Two PTFE lips seal a servo motor's shaft against wash water, and they need a 25 mm running track that can be renewed from the shaft end. The shaft is 316 stainless steel, with a 21 mm seat, ground to p6, that runs 9 mm inward from the mounting face to a 25 mm step. The seal lies from 1 to 8 mm behind that face, and its inner side is dry. Speed reaches 4,500 rpm, the place gets hot, and cleaners contain chlorine. With 1,200 motors a year, one is needed for each, plus spares.

At 4,500 rpm the track passes the lips at 5.9 m/s, which would soon groove plain stainless steel. I make the sleeve of 316 for the cleaners and hard chrome its outside for the lips. Being the shaft's own steel, it grows with the shaft, so heat doesn't loosen the press fit.

It is 9 mm long and fills the seat up to the step. The bore is 21 mm H6, which makes it 0.009 to 0.035 mm tighter than the seat, and the outside is 24.94 mm before plating, which leaves room for 0.03 mm of chrome and a wall of almost 2 mm. Bore and track are ground after turning.

A pressed sleeve against a step gives a puller nothing to hold. So the inner end has a neck, 22.8 mm in diameter and 1.5 mm wide, for the claws. It lies on the dry side, behind the lips' track, where it catches no dirt. The bore's two edges and the outer front edge are chamfered by 0.3 mm; the last helps the lips over the end.

The model, in CadQuery:

```python
"""Wear sleeve. Of the shaft's own steel, so that heat leaves its fit as it is, and hard chromed under the lips. Its neck lies on the seal's dry side. z = 0 is the inner end, on the shaft's step 9 mm behind the mounting face; +z points to the shaft end."""

import cadquery as cq

EDGE = 0.3
SEAL_BORE = 25
SLEEVE_BORE, SLEEVE_END = 21, -9
SLEEVE_D = SEAL_BORE - 0.06  # under its hard chrome
PULLER_D, PULLER_W = 22.8, 1.5  # the sleeve's neck, where a puller's claws grip

sleeve = (
    cq.Workplane("XY")
    .circle(PULLER_D / 2)
    .extrude(PULLER_W)
    .faces(">Z")
    .workplane()
    .circle(SLEEVE_D / 2)
    .extrude(-SLEEVE_END - PULLER_W)
    .faces(">Z")
    .workplane()
    .hole(SLEEVE_BORE)
)
sleeve = sleeve.faces(">Z").edges().chamfer(EDGE)
sleeve = sleeve.faces("<Z").edges(cq.selectors.RadiusNthSelector(0)).chamfer(EDGE)

result = sleeve
```
